Bearing for the small joints of a robot's fingers, 640 a year. In each joint an aluminium tongue, 8 mm wide, swings between two cheeks 8.4 mm apart on a hardened 2.02 mm pin fixed in the cheeks.

Measured from the tongue's middle plane: a 3 mm reamed hole runs right through, a slot for a link takes up the middle 1.1 mm on each side, and at each outer face, 4 mm out, there is a recess 4.2 mm across and 0.4 mm deep. One bearing goes in from each face. It must also keep the tongue from rubbing on the cheeks.

Each carries up to about 300 N with a weight held still on the finger, and swings slowly through up to 80°. Grease at assembly only.

Two jobs, turning on the pin and running against the cheek, call for a flanged bush. Phosphor bronze suits slow, greased motion on a hardened pin, and the whole piece is turned and parted off in one chucking.

The flange is 4 mm across and 0.55 mm thick. In its 0.4 mm recess it stands 0.15 mm proud, so bronze meets the cheek instead of the tongue, with 0.05 mm of clearance on each side.

The bush is 2.9 mm long overall and ends 0.15 mm before the link's slot. That uses nearly all the length there is: 300 / (2.02 × 2.9) = 51 MPa.

Its body is 3.02 mm, a light press in the reamed hole. The bore is made to 2.08 mm, as it closes by about 0.02 mm when pressed in; 0.04 mm of play on the pin remains.

The model, in build123d:

```python
"""Finger bush. z = 0 is the flange's running face, 4.15 mm out from the tongue's middle plane; the body points inward, along +z."""

import math
from build123d import *

RUN_FIT = 0.04
PRESS_CLOSURE = 0.02
PIN_D = 2
BUSH_D = 3
BUSH_FLANGE_D = 4
BUSH_FLANGE_T = 0.55
THREAD_PITCH = {1.6: 0.35, 2: 0.4, 2.5: 0.45, 3: 0.5, 4: 0.7, 5: 0.8, 8: 1}
UP = (Align.CENTER, Align.CENTER, Align.MIN)


def pilot_depth(bore):
    return bore.depth + 1.5 * THREAD_PITCH[bore.d] + 0.1


def cone_depth(bore):
    """To the point of a countersink or lead-in."""
    return (bore.d / 2 + bore.lead) / math.tan(math.radians(bore.slope))


def cut_bores(bores):
    """Takes the holes out of the part that is being built."""
    for b in bores:
        with Locations(Plane(b.at, z_dir=b.along)):
            if b.depth:
                Cylinder(b.d / 2, b.depth, align=UP, mode=Mode.SUBTRACT)
            if b.kind == "tap" and not b.through:
                Cylinder((b.d - THREAD_PITCH[b.d]) / 2, pilot_depth(b), align=UP, mode=Mode.SUBTRACT)
            if b.kind == "sink" or b.lead:
                Cone(b.d / 2 + b.lead, 0, cone_depth(b), align=UP, mode=Mode.SUBTRACT)


def outline(points, mode=Mode.ADD):
    """A polygon in the sketch that is being built."""
    area = sum(a[0] * b[1] - a[1] * b[0] for a, b in zip(points, [*points[1:], points[0]]))
    Polygon(*(points if area > 0 else points[::-1]), align=None, mode=mode)


PIN_OVER = 0.02                                  # the pin's oversize, for its press fit in the cheeks
RUN_D = PIN_D + PIN_OVER + RUN_FIT
PIN_BUSH_R = (RUN_D + PRESS_CLOSURE) / 2
BUSH_L = 2.9
TIGHT_R = BUSH_D / 2 + 0.01
BUSH_PROFILE = [(PIN_BUSH_R, 0), (BUSH_FLANGE_D / 2 - 0.15, 0), (BUSH_FLANGE_D / 2, 0.15), (BUSH_FLANGE_D / 2, BUSH_FLANGE_T), (TIGHT_R, BUSH_FLANGE_T), (TIGHT_R, BUSH_L - 0.15),
                (TIGHT_R - 0.15, BUSH_L), (PIN_BUSH_R, BUSH_L)]
profile = BUSH_PROFILE
bores = ()

with BuildPart() as piece:
    with BuildSketch(Plane.XZ):
        outline(profile)
    revolve(axis=Axis.Z)
    cut_bores(bores)

result = piece.part
```
